Need: the crank axle of a solar walking toy, used outdoors, 3,000 a year. Take the middle of its length as zero.

A stock nylon gear sits at the middle with its 1.95 mm bore. The axle turns at 90 rpm in plain acrylic seats 2.15 mm wide, from 15 to 17 mm on each side. Retainer plates surround it loosely out to 19 mm. A crank is pushed on at each end by hand; its bore begins at 19.5 mm and has its floor at 25 mm.

The two cranks are identical, and each has a flat in its bore 0.7 mm from the axis, square to its throw. They must end up half a turn apart with no measuring by the child who builds it. Torque is 3.4 mN m running and 7.5 mN m stalled, and each leg loads its crank with up to 3 N at 28 mm.

The seats and the gear's hub call for plain 2 mm wire, and drawn wire already has the finish and diameter to run in acrylic. Stainless 304 won't rust in a damp garden. It is straightened and cut to 50 mm, so its ends meet the crank floors at 25 mm.

The legs' load bends the axle at the seats: 3 N × 12 mm / 0.785 mm³ = 46 MPa. With both cranks loaded, the same bending runs on to the middle, where the knurl's grooves leave a core of 1.76 mm: 3 N × 12 mm / 0.535 mm³ = 67 MPa. Both are low for this steel.

Each end has a flat 0.3 mm deep and 5.8 mm long. Both lie on the same side and are ground in one holding. Since the cranks face opposite ways, matching flats puts their throws opposite. The flats stop at 19.2 mm, so the wire is still round in its seats. Chamfers of 0.3 mm start the gear and cranks. Plain wire could slip in the gear: soaked nylon grows by 2 to 3%, which opens the 1.95 mm bore to about 2 mm and leaves no grip. So a knurl is pressed into the middle of the wire. It is a straight one (DIN 82 RAA) of 0.5 mm pitch, from 1 mm left to 1 mm right of zero, under the gear's teeth, and 2.15 mm over its crests, which still stand 0.07 mm into the soaked bore. Its 13 grooves go 0.12 mm deep into the wire. The gear's hub sits on the plain wire beside it and keeps the gear centred.

The model, in build123d:

```python
"""Axle."""

from build123d import *

LEAD_IN = 0.3
AXLE_D, AXLE_L = 2, 50
AXLE_FLAT, AXLE_FLAT_L = 0.3, 5.8  # a flat at each end, square to the throw, clocks the cranks half a turn apart
KNURL_L = 2  # in the axle's middle, under the gear's teeth, to carry the gear's torque
KNURL_D, KNURL_GROOVES, KNURL_DEPTH = 2.15, 13, 0.12  # DIN 82 RAA, pitch 0.5: over the crests, grooves around, pressed into the wire
SIDES = RIGHT, LEFT = 1, -1

with BuildPart() as axle:
    Cylinder(AXLE_D / 2, AXLE_L)
    chamfer(axle.edges().filter_by(GeomType.CIRCLE), LEAD_IN)
    with Locations(*[(0, AXLE_D - AXLE_FLAT, s * AXLE_L / 2) for s in SIDES]):
        Box(AXLE_D, AXLE_D, 2 * AXLE_FLAT_L, mode=Mode.SUBTRACT)
    Cylinder(KNURL_D / 2, KNURL_L)
    with BuildSketch():
        with PolarLocations(AXLE_D / 2 + KNURL_DEPTH, KNURL_GROOVES):
            RegularPolygon(2 * KNURL_DEPTH, 4)  # a square's inner corner cuts each groove, at 90 degrees
    extrude(amount=KNURL_L / 2, both=True, mode=Mode.SUBTRACT)

result = axle.part
```
